The still half of a model helicopter's swashplate takes three control rods and passes their lift and tilt to the turning half. Measured from the tilt centre on the mast's axis, a 20 x 32 x 7 mm ball bearing between the halves lies 5 to 12 mm below. Three linkage balls must stand at 42 mm radius, 120° apart and level with the tilt centre, each 4.5 mm off its seat on an M2.5 stud with 4 mm of thread. The turning half's own balls sweep a radius of 23.4 mm at that level. Each rod brings up to 30 N, and the tilt is 12° each way. At its lowest the tilt centre is 16 mm above a flat block. 1,000 a year, outdoors.

Balls level with the tilt centre keep tilt from turning into lift, but the bearing hangs lower. The arms therefore leave the ring below the centre and rise outward. At the balls' level their inner edge lies at about 28 mm, well outside the 23.4 mm sweep.

The ring has a 3.5 mm wall round the bearing, which is bonded in from above against a lip. The lip ends 13 mm below the centre, 3 mm over the block when level. Tilted 12° at its lowest, a ring with a flat lip 1.5 mm thick would strike the block: the lip's rim, at 19 mm radius, would reach 19 x sin 12° + 13.5 x cos 12° = 17.2 mm below the centre, 1.2 mm too far. The underside is therefore turned to a 12° cone that rises outward, leaving the lip 1 mm thick at its 28 mm bore and 0.6 mm at the seat's wall. It reaches 14 x sin 12° + 13 x cos 12° = 15.6 mm and clears the block by 0.4 mm.

Lathe work gives the seat and the rising cones in one piece of 6061-T6; milling then leaves three arms, with 6 mm radii at their roots. An arm is weakest near its root, where it is 4.5 mm high and about 7.6 mm wide: 30 N x 22 mm / 25.6 mm³ = 26 MPa. Each tip is tapped M2.5, 5 mm deep.

The part in build123d (millimetres):

```python
"""Swash outer ring."""

import math
from build123d import *

BASE = (Align.CENTER, Align.CENTER, Align.MIN)
PITCH = {2: 0.4, 2.5: 0.45, 3: 0.5, 4: 0.7, 7: 0.5}  # M7 is a fine thread
LEAD = 0.3
BOND = 0.02
BEARINGS = {"Mast": (10, 19, 5), "Swash": (20, 32, 7), "Grip": (8, 14, 4), "Shaft": (5, 10, 4), "Lever": (3, 7, 3),
            "Flanged shaft": (5, 10, 4), "Flanged lever": (3, 7, 3), "Slider": (7, 11, 3), "Tube gear": (10, 15, 4)}
FLANGE = 0.8
FLANGES = {"Flanged shaft": (11.6, FLANGE), "Flanged lever": (8.1, FLANGE), "Slider": (12.2, 0.6), "Tube gear": (16.5, FLANGE)}
SEAT = {kind: outside + (-0.01 if kind in FLANGES else BOND) for kind, (_, outside, _) in BEARINGS.items()}
BLEND = 3.2
STUD = 4.5
SWASH_R = 42
SWASH_BEARING_Z = -12
SWASH_ARM_FOOT = -9.5
CYCLIC = (-12, 12)


def outline(points):
    """A polygon; a third number rounds that corner."""
    with BuildSketch() as sketch:
        Polygon(*[p[:2] for p in points], align=None)
        for x, y, *radius in points:
            if radius:
                fillet(sketch.vertices().sort_by_distance((x, y, 0))[0], radius[0])
    return sketch.sketch


def both_sides(points):
    """Points on the +y side, completed by their mirror images."""
    return points + [(x, -y, *rest) for x, y, *rest in points[::-1] if y]


def blended(*shapes, radius=BLEND):
    """A plan of several shapes, its inside corners rounded for the cutter."""
    with BuildSketch() as sketch:
        add(shapes)
        rim = sketch.faces()[0]
        fillet([v for v in rim.outer_wire().vertices() if sum(rim.is_inside(v.center() + at.position) for at in PolarLocations(0.05, 36, 1)) > 19], radius)
    return sketch.sketch


def disc(d):
    with BuildSketch() as sketch:
        Circle(d / 2)
    return sketch.sketch


def prism(sketch, z0, z1, mode=Mode.ADD, taper=0):
    extrude(Pos(0, 0, z0) * sketch, amount=abs(z1 - z0), dir=(0, 0, math.copysign(1, z1 - z0)), taper=taper, mode=mode)


def spin(profile, at=Location(), mode=Mode.ADD):
    """Revolves (radius, height) points about the z of a place."""
    revolve(at * (Plane.XZ * outline(profile)), Axis(at), mode=mode)


def rod(at, way, d, length, mode=Mode.ADD):
    with Locations(Plane(origin=at, z_dir=way)):
        Cylinder(d / 2, length, align=BASE, mode=mode)


def drill(at, way, d, depth):
    rod(at, way, d, depth, Mode.SUBTRACT)


def tap(at, way, size, depth):
    """A blind tapped hole with its core hole beyond the thread."""
    drill(at, way, size, depth)
    drill(at, way, size - PITCH[size], depth + 2.5 * PITCH[size])


def swash_outer_profile():
    outside, foot, rim = SEAT["Swash"], SWASH_BEARING_Z, SWASH_R - STUD
    top = foot + BEARINGS["Swash"][2]
    under = foot - 1 + (19.5 - 14) * math.tan(math.radians(CYCLIC[1]))  # the underside's cone lies parallel to the block at full tilt
    return [(14, foot - 1), (19.5, under), (19.5, SWASH_ARM_FOOT), (27, SWASH_ARM_FOOT), (rim, -3), (rim, 3), (30, 3), (25, top), (outside / 2 + LEAD, top), (outside / 2, top - LEAD), (outside / 2, foot), (14, foot)]


plan = blended(disc(39), *[outline(both_sides([(0, 4.5), (SWASH_R, 3)])).rotate(Axis.Z, 120 * k) for k in range(3)], radius=6)
with BuildPart() as part:
    spin(swash_outer_profile())
    prism(plan, -20, 10, Mode.INTERSECT)
    for at in PolarLocations(SWASH_R - STUD, 3):
        tap(at.position, -at.position, 2.5, 5)

result = part.part
```
